Please design the piece that holds a servo motor's encoder body to the motor's rear shield. The encoder's hub is fixed on the shaft and its body rides on that hub, so the body must follow the shaft, yet never turn: one count is 10 seconds of arc.

From the shaft's axis:
- Shield: two posts with M3 threads at 30 mm to left and right, about 7 mm across on top.
- Encoder: two feet, 6 mm across, with M3 threads at 20 mm above and below. They face the posts' plane.
- The shaft is 16 mm across up to just short of this plane and passes through it 9 mm across. It must not touch.
- A round cover, 78 mm inside, encloses everything.

The shaft moves up to 0.2 mm endways as the motor warms, and runs out by up to 0.05 mm. Keep the sideways stiffness under 100 N/mm to spare the encoder's bearings. It is dry in there. 50,000 a year.

The body has to be free in two ways and fixed in the third, and a flat gimbal does that in one sheet. Each screw sits at the middle of a beam only 1 wide, cut free by a window. The encoder's beams span 45 and the shield's 35, joined by a stiff frame.

I use hard 301 stainless, 0.3 thick. Endways the beams bend over their thin side, at about 2 N/mm. Sideways they bend over their width: about 33 N/mm one way and 83 the other. Turning would have to stretch them lengthwise, and half a beam resists with 190,000 × 0.3 / 19 = 3,000 N/mm.

Pads 7 across spread the screws' clamping, with 0.8 radii where the beams run in, since these bend at every turn. An 18 hole clears the shaft. Over the pads the plate measures 67 × 47 and fits the round cover.

A compound die pierces and blanks it in one stroke, which keeps it flat.

CAD program (CadQuery, mm):

```python
"""Spring plate. A flat gimbal. Each screw holds the middle of a thin beam, so the encoder follows the shaft endways and sideways (under 100 N/mm) and cannot turn."""

import math
import cadquery as cq

ENCODER_SCREW_R = 20
PLATE_T = 0.3
PLATE_SCREW_R = 30
PLATE_BEAM, PLATE_WINDOW, PLATE_SPANS, PLATE_PAD, PLATE_HOLE = 1, 4.5, (45, 35), 7, 18

PLATE_SCREWS = [(s * PLATE_SCREW_R, 0) for s in (1, -1)]
ENCODER_SCREWS = [(0, s * ENCODER_SCREW_R) for s in (1, -1)]

x, y = PLATE_SCREW_R - PLATE_BEAM / 2, ENCODER_SCREW_R - PLATE_BEAM / 2
windows = (
    cq.Workplane("XY")
    .pushPoints([(0, s * (y - PLATE_WINDOW / 2)) for s in (1, -1)])
    .rect(PLATE_SPANS[0], PLATE_WINDOW)
    .extrude(PLATE_T)
    .pushPoints([(s * (x - PLATE_WINDOW / 2), 0) for s in (1, -1)])
    .rect(PLATE_WINDOW, PLATE_SPANS[1])
    .extrude(PLATE_T)
    .edges("|Z")
    .fillet(1)
)
pads = cq.Workplane("XY").pushPoints(PLATE_SCREWS + ENCODER_SCREWS).circle(PLATE_PAD / 2).extrude(PLATE_T)

plate = (
    cq.Workplane("XY")
    .rect(2 * (x + PLATE_BEAM), 2 * (y + PLATE_BEAM))
    .extrude(PLATE_T)
    .edges("|Z")
    .fillet(2)
    .cut(windows)
    .union(pads)
)
plate = (
    plate.edges("|Z")
    .filter(lambda e: any(math.dist((e.Center().x, e.Center().y), at) < PLATE_PAD / 2 + 0.01 for at in PLATE_SCREWS + ENCODER_SCREWS))
    .fillet(0.8)
)
plate = (
    plate.faces(">Z")
    .workplane(origin=(0, 0, PLATE_T))
    .hole(PLATE_HOLE)
    .pushPoints(PLATE_SCREWS + ENCODER_SCREWS)
    .hole(3.2)
)

result = plate
```
